- Three insulated power leads pass through the painted steel back of a feeder unit. The part keeps the sheet's edge from cutting them, and holds them apart.
- Datum: the centre of the hole in the back. The hole is a level slot with round ends, 76 x 24 mm; the sheet is 1.9 mm thick, or about 2.04 mm with its paint.
- The leads are 13.2 mm in diameter and cross the sheet side by side at 24 mm pitch. They are threaded through after the part is in place, and bend away on both sides.
- The back's top edge is 23 mm above the datum.
- The leads carry 125 A at 600 V and run warm, in indoor air of up to 40 °C.
- The part must go in by hand from the front and stay in while the leads are pulled through.
- 3,000 a year.

A soft part can snap into the slot without any fastener. I mould it in EPDM, which stands lasting warmth and insulates.

A groove 2.05 mm wide takes the painted sheet. Behind it a lip stands out 3 mm all round: enough to hold, yet thin enough, at 2 mm, to fold through the hole and to strip from the mould. The neck is hollow with 2 mm walls, so that it gives as it goes in. In front, an 88 x 35 mm flange with a waist and a raised rim covers the slot. It reaches 17.5 mm above centre, inside the 23 mm available.

The leads pass through a 2 mm web. Its holes are 12.6 mm, 0.6 mm smaller than the leads, so they grip. Ten slits round each hole let the rubber fold aside while a lead is threaded. At 24 mm pitch, 6.2 mm of whole rubber remains between the slits of neighbouring holes.

CAD program (CadQuery, mm):

```python
"""Grommet."""

import cadquery as cq

GA14 = 1.9
LEAD_D = 13.2
GROMMET_L = 88
GROMMET_W = 35
GROMMET_PITCH = 24
GROMMET_HOLE, GROMMET_GROOVE, GROMMET_LIP = (76, 24), GA14 + 0.15, 3  # the groove takes the coated sheet

length, width = GROMMET_HOLE


def face(inset, height):
    """Waisted slot, drawn in from the rim by inset."""
    waist = (
        cq.Workplane("XY")
        .rarray(1, GROMMET_W + 2 * (60 - 2.5), 1, 2)
        .circle(60 + inset)
        .extrude(height)
    )
    return (
        cq.Workplane("XY")
        .slot2D(GROMMET_L - 2 * inset, GROMMET_W - 2 * inset)
        .extrude(height)
        .cut(waist)
        .edges("|Z")
        .edges(cq.selectors.BoxSelector((-20, -20, -1), (20, 20, 5)))
        .fillet(20 - inset)
    )


grommet = face(0, 4).cut(face(2.5, 2).translate((0, 0, 2)))  # well inside the rim

# neck
neck = cq.Workplane("XY").slot2D(length, width).extrude(-GROMMET_GROOVE)

# rear lip
lip = (
    cq.Workplane("XY", origin=(0, 0, -GROMMET_GROOVE))
    .slot2D(length + 2 * GROMMET_LIP, width + 2 * GROMMET_LIP)
    .extrude(-2)
)
opening = cq.Workplane("XY").slot2D(length - 4, width - 4).extrude(-GROMMET_GROOVE - 2)
grommet = grommet.union(neck).union(lip).cut(opening)

# slit collars grip the leads
slits = cq.Workplane("XY").polarArray(LEAD_D / 2, 0, 360, 10).rect(4.6, 1).extrude(2)
collar = cq.Workplane("XY").circle(LEAD_D / 2 - 0.3).extrude(2).union(slits)
for x in (-GROMMET_PITCH, 0, GROMMET_PITCH):
    grommet = grommet.cut(collar.translate((x, 0, 0)))

result = grommet
```
